This is the lower half of a quadcopter's folding arm, needed 200,000 times a year. From the pivot axis, with the rotor's axis at x 46 and z 0 at the joint with the upper half (mm), it turns 128° toward −y, from a stop in the body's fork at x −6.2 on the +y side, on the fork's notched cam, a 10.8 ring that stands on a floor at z −4.5, and a plunger 3.2 wide with a 4.2 wide head slides along the beam under a 4 mm spring, 10 long, that pushes up to 24 N against a seat at x 21.4. At the rotor it houses a 16.3 gear wheel, a motor 9.45 inboard and their holder, whose 1 mm plate lies just under the joint; a lamp board 6 x 19.6 lies 5.4 outboard with its underside at z −11.95, above a lens with a 15.7 spigot, and a guard's plug, 11.8 wide and 2.7 high with a 25 wide fin at its top, enters from outboard. The rotor mount takes a 20 N knock up or down, and four thin leads must reach the pivot clear of the gears. A silicone sleeve round them, 2.5 across and 4 long, is pinched between the halves at x 17.7, y 3.7. Three 1.4 mm tapping screws go up into the upper half from below, one at x 27, y 0 and two through the holder at x 46, y ±12.7. The upper half's keys reach 2 mm below the joint inside both walls of the beam, at x 9.5 to 13.5 and 24 to 28.

The 20 N knock bends the arm most near the pivot, so the beam is 14.8 mm wide there and tapers toward the rotor. It is an open trough, 3.2 mm deep with 1 mm walls, that becomes a box once the upper half is on. It is moulded in ABS in a two-plate tool.

The 15.2 mm knuckle has an 11.0 mm bore for the ring. Its square heel meets the fork as the stop when open. The spring's seat is backed by a rib to the beam's screw tower and tied by two rails to the plunger's guide, so the floor and rails carry the 24 N to the knuckle, whose bore bears on the cam's far side.

The round pod is 31 mm across. Two towers locate the holder and take its screws. Pegged rests carry the lamp board over a 15.8 mm opening for the lens, and a curved fence forms a gutter for the lamp leads. The fence ends 0.5 mm below the gear wheel, so the leads must be glued down in the gutter to stay off its teeth; straight walls guard the pinion. A stepped slot takes the guard.

CAD program (FreeCAD, mm):

```python
"""Arm B. Here z is measured from the ground, so the brief's z 0, the joint, is at z = 22.5.
All is drawn as the other hand, with y reversed, and mirrored at the end."""

import math
import FreeCAD as App
import Part
from FreeCAD import Vector

WALL, THIN = 1.05, 1.0  # pod; beam
DRAFT = 0.6
LEAD_IN = 0.4  # chamfer of pins, keys and bores
SEAM = 22.5  # height of the joint with the upper half
CLEAR = 1.9
HEAD_ROOM = 3.5
SMALL_CLEAR = 1.6
SMALL_HEAD_ROOM = 2.9
SEAT = 1.2  # plastic under a pod screw's head; the beam's screw has 1.0
ARM_LENGTH = 46
KNUCKLE_R, KNUCKLE_HALF, KNUCKLE_WALL, HEEL = 7.6, 4.35, 1.2, 6.2
BEAM_HALF, BEAM_TAPER, BEAM_DEPTH, BEAM_SCREW_X = 7.4, 0.045, 3.2, 27
BEAM_FLOOR, BEAM_CEILING = SEAM - BEAM_DEPTH + THIN, SEAM + BEAM_DEPTH - THIN
BEAM_KEYS = [(9.5, 13.5), (24, 28)]
KEY_THICK = 1.25
KEY_PLAY = 0.08
CAM_R = 5.4
NOTCH_SPARE = 0.4
DETENT_TIP = 4.35
DETENT_HALF = 1.6
DETENT_HEAD = (10.2, 11.4)
DETENT_HEAD_HALF = 2.1
SPRING_SEAT = 21.4
SLEEVE, SLEEVE_SQUEEZE = (1.5, 2.5, 4), 0.5  # bore, outside and length; it is stretched over the four leads
SLEEVE_AT = (17.7, -3.7, BEAM_CEILING - (SLEEVE[1] - SLEEVE_SQUEEZE) / 2)
POD_R = 15.5
POD_BOTTOM = 8.5
POD_EDGE = 4.7
POD_SCREW_Y = 12.7
POD_TOWER = 4.85
POD_DRAFT = 1.2
LENS_BOTTOM = 6
LEDGE, LENS_SEAT = POD_BOTTOM + WALL, 7.9  # the pod's floor and the radius of its opening
LAMP_X = 5.4
LAMP_SIZE = (6, 19.6, 0.8)
LAMP_Z = LEDGE + THIN
LAMP_PEG = (1.5, 5.4)
LAMP_PEG_HOLE = 1.2
LAMP_LEG = (1.2, 7.6)
FENCE_ARC, FENCE_TOP, PINION_WALL = (76, 160), 12.1, (2.4, 8.6, 14.7)  # the lamp leads' gutter; the wall's y, inner end and top
GUARD_NOTCH = (6, 19.7)
GUARD_SLIT = (13.2, 21.5)


def lean(height, angle=DRAFT):
    return abs(height) * math.tan(math.radians(angle))


def post(x, y, d, root, tip, draft=DRAFT):
    """A round boss or core pin, d across at its root."""
    height, base, way = abs(tip - root), Vector(x, y, root), Vector(0, 0, tip - root)
    if not draft:
        return Part.makeCylinder(d / 2, height, base, way)
    return Part.makeCone(d / 2, d / 2 - lean(height, draft), height, base, way)


def prism(corners, root, tip, draft=DRAFT):
    """A straight-sided feature with these corners at its root, drafted toward its tip."""
    bottom = [Vector(x, y, root) for x, y in corners]
    base = Part.makePolygon(bottom + bottom[:1])
    if not draft:
        return Part.Face(base).extrude(Vector(0, 0, tip - root))
    inward = math.copysign(lean(tip - root, draft), draft * sum(a[0] * b[1] - b[0] * a[1] for a, b in zip(corners, corners[1:] + corners[:1])))
    top = []
    for before, here, after in zip(corners[-1:] + corners, corners, corners[1:] + corners[:1]):
        a, b = (Vector(p[1] - q[1], q[0] - p[0], 0).normalize() for p, q in ((before, here), (here, after)))
        top.append(Vector(here[0], here[1], tip) + (a + b) * (inward / (1 + a.dot(b))))
    return Part.makeLoft([base, Part.makePolygon(top + top[:1])], True, True)


def rib(x0, x1, y0, y1, root, tip, draft=DRAFT):
    return prism([(x0, y0), (x1, y0), (x1, y1), (x0, y1)], root, tip, draft)


def sector(r0, r1, start, stop, z0, z1):
    base, up = Vector(0, 0, z0), Vector(0, 0, 1)
    wedge = Part.makeCylinder(r1, z1 - z0, base, up, stop - start)
    wedge.rotate(Vector(0, 0, 0), up, start)
    return wedge.cut(Part.makeCylinder(r0, z1 - z0, base, up))


def pointed(solid, way, size=LEAD_IN):
    """A pin or key with a lead-in round its upper (1) or lower (-1) end."""
    end = max(solid.Faces, key=lambda f: way * f.CenterOfMass.z)
    return solid.makeChamfer(size, end.Edges)


def funnel(x, y, d, mouth, way, size=LEAD_IN):
    """The lead-in of a bore that runs up (1) or down (-1) from its mouth."""
    return post(x, y, d + 2 * size, mouth, mouth + way * (size + 0.1), 45)


def within(features, room):
    """Bosses and ribs, trimmed to the room that they stand in."""
    return [feature.common(room) for feature in features]


def screw_well(x, y, mouth, seat, head=HEAD_ROOM, shank=CLEAR, through=SEAT):
    """The counterbore and hole for a screw that goes in from below."""
    return post(x, y, head, seat, mouth, -DRAFT).fuse(post(x, y, shank, seat, seat + through, 0))


def beam_half(x):
    return BEAM_HALF - x * BEAM_TAPER


def beam(side, inset):
    """Half the beam and its knuckle, above (1) or below (-1) the seam. The square heel is the stop when open."""
    end = ARM_LENGTH - 10
    corners = [(0, beam_half(0) - inset), (0, inset - beam_half(0)), (end, inset - beam_half(end)), (end, beam_half(end) - inset)]
    if not inset:
        corners[1:2] = [(0, -3), (-HEEL + 1.5, -3), (-HEEL + 0.5, -5.4), (-HEEL, -5.8), (-HEEL, -beam_half(-HEEL))]
    tip = SEAM + side * (BEAM_DEPTH - inset)
    half = prism(corners, SEAM, tip)
    if not inset:
        half = half.makeChamfer(0.5, [e for e in half.Edges if abs(e.CenterOfMass.z - tip) < 0.01 and e.Length > 20])
    wall = inset * KNUCKLE_WALL / THIN
    return [half, post(0, 0, 2 * (KNUCKLE_R - wall), SEAM, SEAM + side * (KNUCKLE_HALF - (wall if side > 0 else inset)))]


def cup(inset):
    radius, bottom = POD_R - inset, POD_BOTTOM + inset
    body = post(ARM_LENGTH, 0, 2 * radius, SEAM, bottom, POD_DRAFT)
    return body.makeFillet(POD_EDGE - inset, [e for e in body.Edges if abs(e.CenterOfMass.z - bottom) < 0.01])


def arm_wells():
    wells = [screw_well(ARM_LENGTH, s * POD_SCREW_Y, POD_BOTTOM - 1, SEAM - THIN - SEAT, SMALL_HEAD_ROOM, SMALL_CLEAR) for s in (1, -1)]
    return wells + [screw_well(BEAM_SCREW_X, 0, SEAM - BEAM_DEPTH - 1, SEAM - BEAM_DEPTH + SEAT, SMALL_HEAD_ROOM, SMALL_CLEAR, THIN)]


def beam_lug(side, x0, x1, gap):
    return [(x, side * (beam_half(x) - THIN - inset)) for x, inset in ((x0, gap), (x1, gap), (x1, KEY_THICK), (x0, KEY_THICK))]


def pod_gussets(root):
    """The beam's walls, carried on inside the pod"""
    return [rib(ARM_LENGTH - POD_R, ARM_LENGTH - 11.2, s * 5.3, s * 6.5, root, SEAM) for s in (1, -1)]


def plunger_way():
    return rib(DETENT_TIP - 1, DETENT_HEAD[0], -DETENT_HALF - 0.08, DETENT_HALF + 0.08, BEAM_FLOOR, SEAM + 1, 0)


def lamp_nest(side):
    """Half the lamp board's rest with its peg, and the walls that keep a lamp lead out of the gears"""
    (x, y), (wall, end, top) = LAMP_PEG, PINION_WALL
    peg = post(LAMP_X + x, side * y, LAMP_PEG_HOLE - 0.1, LAMP_Z, LAMP_Z + LAMP_SIZE[2] + 0.6, 0)
    features = [rib(LAMP_X + 0.7, LAMP_X + 2.3, side * (y - 0.9), side * (LAMP_LEG[1] + 1), POD_BOTTOM, LAMP_Z, 0), pointed(peg, 1, 0.3),
                sector(LENS_SEAT - 0.2, LENS_SEAT + THIN, *sorted(side * angle for angle in FENCE_ARC), POD_BOTTOM, FENCE_TOP),
                *(rib(-POD_R, reach - end, side * wall, side * (wall + THIN + 0.1), POD_BOTTOM, z) if False else
                  rib(-POD_R, reach - end, side * wall, side * (wall + THIN + 0.1), POD_BOTTOM, z) for reach, z in ((0.8, FENCE_TOP), (0, top)))]
    return [feature.translated(Vector(ARM_LENGTH, 0, 0)) for feature in features]


def guard_socket():
    return [rib(ARM_LENGTH + 5, ARM_LENGTH + POD_R + 1, -half, half, bottom, SEAM + 1, 0) for half, bottom in (GUARD_NOTCH, GUARD_SLIT)]


def make_arm_a():
    arm = cup(0).fuse(beam(-1, 0))
    arm = arm.cut([*beam(-1, THIN), cup(WALL)])
    arm = arm.cut(guard_socket())
    features = []
    # Screw towers
    for s in (1, -1):
        features.append(post(ARM_LENGTH, s * POD_SCREW_Y, POD_TOWER, SEAM - THIN, POD_BOTTOM, -DRAFT).common(cup(WALL / 4)))
        features.append(rib(ARM_LENGTH - 2, ARM_LENGTH + 2, s * POD_SCREW_Y, s * POD_R, POD_BOTTOM, SEAM - THIN).common(cup(WALL / 2)))
    features.append(post(BEAM_SCREW_X, 0, SMALL_HEAD_ROOM + 2 * THIN, BEAM_FLOOR, BEAM_FLOOR + SEAT, 0))
    arm = arm.fuse(features)
    # Gussets, the lamp's nest, stops for the upper half's keys and the sleeve's saddle
    arm = arm.fuse(within([*pod_gussets(POD_BOTTOM), *lamp_nest(1), *lamp_nest(-1)], cup(WALL / 2)))
    features = []
    for x0, x1 in BEAM_KEYS:
        features += [prism(beam_lug(s, x, x + 1.8, -0.3), BEAM_FLOOR, SEAM, 0) for x in (x0 - KEY_PLAY - 1.8, x1 + KEY_PLAY) for s in (1, -1)]
    x, y, z = SLEEVE_AT
    features.append(rib(x - 0.6, x + 0.6, THIN / 2 - beam_half(x), y + 1.4, BEAM_FLOOR, SEAM, 0))
    features.append(rib(x - 0.6, x + 0.6, y - 1.4, y + 1.4, SEAM, z - (SLEEVE[1] - SLEEVE_SQUEEZE) / 2, 0))
    arm = arm.fuse(features)
    # The ring that turns on the cam, the plunger's guide, and the spring's seat with its buttress and two rails that tie it to the guide
    half = DETENT_HEAD_HALF + 0.1
    arm = arm.fuse([
        post(0, 0, 2 * KNUCKLE_R - 0.6, SEAM - KNUCKLE_HALF + THIN / 2, SEAM, 0),
        rib(CAM_R, DETENT_HEAD[0] - NOTCH_SPARE, -DETENT_HALF - 1.3, DETENT_HALF + 1.3, BEAM_FLOOR, SEAM, 0),
        *(rib(CAM_R, SPRING_SEAT + 1.2, s * half, s * (half + THIN), BEAM_FLOOR, SEAM, 0) for s in (1, -1)),
        rib(SPRING_SEAT - lean(SEAM - BEAM_FLOOR), SPRING_SEAT + 1.2, -half - 0.1, half + 0.1, BEAM_FLOOR, BEAM_CEILING - 0.2),
        rib(SPRING_SEAT + 0.5, BEAM_SCREW_X - 2, -0.55, 0.55, BEAM_FLOOR, BEAM_CEILING - 1),
    ])
    bore, bottom = 2 * CAM_R + 0.2, SEAM - KNUCKLE_HALF
    arm = arm.cut([plunger_way(), post(0, 0, bore, bottom, SEAM), funnel(0, 0, bore, bottom, 1), post(ARM_LENGTH, 0, 2 * LENS_SEAT, LENS_BOTTOM, FENCE_TOP + 0.1, 0), *arm_wells()])
    return arm.removeSplitter()


shape = make_arm_a()

result = shape.mirror(Vector(0, 0, 0), Vector(0, 1, 0))
Part.show(result)
```
